Inside a rover's steering gear, a thin-walled steel cup turns the output shaft. We need the piece inside the cup that clamps its floor to the shaft and centres the two.

Heights are from the outer face of the cup's floor, positive into the cup.
- Cup floor: a boss of 23 mm diameter, 3 mm thick, with an 11 mm bore and six 3.5 mm holes on a 17 mm circle.
- Shaft: its face is at −0.15, beyond a friction shim. It has an 11 mm reamed socket down to −4 and six M3 threads on the same circle.
- Inside the cup: the wall is 33.9 mm across, and a turning screw head comes down to +14.5. M3 cap screws, with heads 3 mm high, go in from this side.

The joint passes 20 N m at peak, by friction. The cup must run within 0.015 mm of the gear's axis. Twelve a year.

Clamping and centring share one axis, so one turned piece does both: a flange under the screw heads and a pilot through the cup into the shaft. It is turned from stainless 303 bar, parted off, faced, and drilled on the mill.

The pilot is 10.995 mm across. With both bores at 11.000 mm, the cup can sit 0.005 mm off centre, of the 0.015 mm allowed. But a bore made to H7 may be 0.018 mm larger, and two such bores would let the cup sit 0.023 mm off, so the pilot alone doesn't assure the need. With the screws just nipped, the cup is therefore nudged until a lever gauge on the inside of its wall, close to the floor, moves by no more than 0.01 mm as the shaft turns (outside, the shaft surrounds the cup with only 1.4 mm to spare), which is 0.005 mm off centre, and gauged again once they are tight. The pilot is 6 mm long: 3 mm fills the cup's floor and 2.85 mm enters the shaft. It ends 1 mm short of the socket's bottom, so the flange always clamps first. Its tip has a 0.4 mm lead-in.

The flange matches the 23 mm boss and is 2 mm thick, with six 3.4 mm holes. Screw heads on it reach +8 mm, 6.5 mm clear of the turning screw. At 20 N m the friction joint must hold 20 / 0.0085 = 2,350 N on the screw circle; the flange spreads the six screws' clamping over the whole boss.

The part in FreeCAD (millimetres):

```python
"""Steering cup washer. Heights are from a shoulder on the shaft; the outer face of the cup's floor lies at -19."""

import math
import FreeCAD as App
import Part
from FreeCAD import Vector

CLEAR = 3.4  # M3
LEAD = 0.4  # lead-in chamfer


def polar(r, angle, z=0):
    return Vector(r * math.cos(math.radians(angle)), r * math.sin(math.radians(angle)), z)


def circle_of(count, pcd, z, start=0):
    return [polar(pcd / 2, start + 360 * k / count, z) for k in range(count)]


CUP_BORE = 11
CUP_FIT = 0.005

# Catalogue sizes of a strain wave cup set, and the height of its output face
screws = 6
boss = 23
boss_t = 3
boss_pcd = 17
floor = -19

washer_top = floor + 5
washer_bottom = floor - 3
seat = floor + boss_t
pilot_r = (CUP_BORE - CUP_FIT) / 2
boss_r = boss / 2

profile = Part.makePolygon([
    Vector(0, 0, washer_bottom),
    Vector(pilot_r - LEAD, 0, washer_bottom),
    Vector(pilot_r, 0, washer_bottom + LEAD),
    Vector(pilot_r, 0, seat),
    Vector(boss_r - 0.3, 0, seat),
    Vector(boss_r, 0, seat + 0.3),
    Vector(boss_r, 0, washer_top - 0.3),
    Vector(boss_r - 0.3, 0, washer_top),
    Vector(0, 0, washer_top),
    Vector(0, 0, washer_bottom),
])
washer = Part.Face(profile).revolve(Vector(0, 0, 0), Vector(0, 0, 1), 360)

washer_holes = [Part.makeCylinder(CLEAR / 2, washer_top - seat, p, Vector(0, 0, -1))
                for p in circle_of(screws, boss_pcd, washer_top)]

result = washer.cut(washer_holes)
Part.show(result)
```
